Four of these carry a 56 g desktop camera mount, either on a bench or on top of a controller board.

- Above: a plate 1.6 mm thick with 2.4 mm holes for M2 screws.
- Below: the bench, or a live circuit board with 3.2 mm holes, to which the mount is then fixed, also with M2 screws. Bare solder joints may lie close to those holes.
- The plate must clear board parts 11 mm high, plus screw heads that hang 1.4 mm below it.
- When a pupil blocks the turning head, each foot sees up to 1.3 N sideways.
- Used indoors and put together with a screwdriver.
- 20,000 a year.

Parts of 11 mm and screw heads of 1.4 mm ask for at least 12.4 mm; I make the foot 12.7 mm high.

It stands beside live solder joints, so it is nylon (PA6), which insulates and taps cleanly. A round post suits turning from rod, with parting off as the last cut.

One M2 thread runs right through. It takes the plate's screw at the top and the board's at the bottom, and the foot has no wrong way up. The diameter of 4.8 mm leaves a 1.4 mm wall round the thread. After the 0.2 mm edge chamfers, a ring 0.6 mm wide still bears on the board round its 3.2 mm hole.

The side load is no concern: 1.3 N × 12.7 mm over a section modulus of 10.5 mm³ is 1.6 MPa.

The model, in CadQuery:

```python
"""Foot."""

import cadquery as cq

M2 = 2
FOOT_D, FOOT_H, FOOT_CHAMFER = 4.8, 12.7, 0.2

result = (
    cq.Workplane("XY")
    .circle(FOOT_D / 2)
    .extrude(FOOT_H)
    .edges("%CIRCLE")
    .chamfer(FOOT_CHAMFER)
    .faces(">Z")
    .workplane()
    .hole(M2)  # M2 right through, so that it also screws to a controller board
)
```
